A hoist stores its slack chain in a cloth bag. The bag's wall is a single strip laid round in a ring; this part closes the bag.

- Wall: 1 mm cloth, 80 × 87 mm inside and 82 × 89 outside, with corners of 9 mm inside radius.
- Height: the wall runs from 12 to 154 mm below the bag's mouth. Above it the mouth is held by other parts.
- The strip's two ends meet in the middle of the back, an 82 mm side, with a gap of 2 mm over the full height. This part must close that gap too.
- Contents: up to 5 m of oily steel chain at 0.35 kg/m, 17 N, fed in at 0.3 m/s. Its links are 20 × 13 mm, of 4 mm wire, and catch on loose edges.
- It is joined to the wall by sewing.
- 4,000 a year.

Floor and back seam are closed with one piece of 1 mm fabric. It is laser-cut, which seals the weave, so the edges need no hem.

At its corners the floor follows the wall's inside, 80 × 87 mm with 9 mm radii. Its four edges turn up outside the wall and overlap it by 10 mm, enough for a row of stitches. Outside, their free edges cannot catch the chain's links. The flaps leave out the rounded corners, where a turned-up edge would have to pleat: they are 69 mm long at the sides and 62 mm at front and back. Flaps alone would leave floor and wall unsewn over 14 mm at each corner, with a slit of 1 mm between them, where a link 13 mm wide can catch or push its end out. So each corner has two separate tabs, 7 mm wide and as high as the flaps, turned up outside the wall and sewn in the same row of stitches; being separate, they do not pleat. The gaps beside them are under 1 mm, too narrow for the chain's 4 mm wire.

The back flap does not stop at 10 mm. It runs on up to the wall's upper edge as a strip 62 mm wide. That covers the 2 mm gap with 30 mm to spare on each side, so both ends of the wall are sewn to the same strip. The chain's 17 N then hangs on seams on all four sides and round the corners, loaded along the cloth and not peeled apart.

The part in CadQuery (millimetres):

```python
"""Bag floor. Its edges are turned up and sewn to the bag's wall; the back one runs up over the wall's two ends.

z = 0 lies 88 mm above the bag's mouth, and y = 0 lies 39 mm in front of the wall's inside; the back is toward +y.
"""

import cadquery as cq

BAG_HALF, BAG_Y, BAG_TOP, BAG_LOW, CLOTH = 40, (39, 126), -88, -244, 1
BAG_R, BAG_SEAM = 9, 10
RIM_H = 12
TAB_ANGLE = 40  # makes a corner tab 7 mm wide on the wall's outside radius of 10


def channel(plane, half, back, tips, t, reach):
    """A bent U, inside radius t: outer half width, outer face of its back, end of its legs, half its length."""
    return (
        cq.Workplane(plane, origin=(0, middle, 0))
        .moveTo(-half, tips)
        .lineTo(-half, back + 2 * t)
        .tangentArcPoint((2 * t - half, back), relative=False)
        .lineTo(half - 2 * t, back)
        .tangentArcPoint((half, back + 2 * t), relative=False)
        .lineTo(half, tips)
        .lineTo(half - t, tips)
        .lineTo(half - t, back + 2 * t)
        .tangentArcPoint((half - 2 * t, back + t), relative=False)
        .lineTo(2 * t - half, back + t)
        .tangentArcPoint((t - half, back + 2 * t), relative=False)
        .lineTo(t - half, tips)
        .close()
        .extrude(reach, both=True)
    )


middle, half, side, hem = sum(BAG_Y) / 2, (BAG_Y[1] - BAG_Y[0]) / 2, BAG_HALF - BAG_R, BAG_LOW + 2 * CLOTH + BAG_SEAM

floor = (
    cq.Workplane("XY", origin=(0, middle, BAG_LOW))
    .box(2 * BAG_HALF, 2 * half, CLOTH, centered=(True, True, False))
    .edges("|Z")
    .fillet(BAG_R)
)
sides = channel("XZ", BAG_HALF + 2 * CLOTH, BAG_LOW, hem, CLOTH, half - BAG_R)
ends = channel("YZ", half + 2 * CLOTH, BAG_LOW, hem, CLOTH, side)
back_strip = cq.Workplane("XY", origin=(0, BAG_Y[1] + CLOTH, hem)).box(
    2 * side, CLOTH, BAG_TOP - RIM_H - hem, centered=(True, False, False)
)

# Two separate tabs at each corner, bent up like the flaps; the gaps beside them stay under 1 mm
tab_r = BAG_R + 2 * CLOTH
tab = (
    cq.Workplane("XZ")
    .moveTo(BAG_R - CLOTH, BAG_LOW)
    .lineTo(BAG_R, BAG_LOW)
    .tangentArcPoint((tab_r, BAG_LOW + 2 * CLOTH), relative=False)
    .lineTo(tab_r, hem)
    .lineTo(tab_r - CLOTH, hem)
    .lineTo(tab_r - CLOTH, BAG_LOW + 2 * CLOTH)
    .tangentArcPoint((BAG_R, BAG_LOW + CLOTH), relative=False)
    .lineTo(BAG_R - CLOTH, BAG_LOW + CLOTH)
    .close()
    .revolve(TAB_ANGLE, (0, 0, 0), (0, 1, 0))
)
for k, (sx, sy) in enumerate([(1, 1), (-1, 1), (-1, -1), (1, -1)]):
    for start in (90 * k, 90 * k + 45):
        turned = tab.rotate((0, 0, 0), (0, 0, 1), start + (45 - TAB_ANGLE) / 2)
        floor = floor.union(turned.translate((sx * side, middle + sy * (half - BAG_R), 0)))

result = floor.union(sides).union(ends).union(back_strip)
```
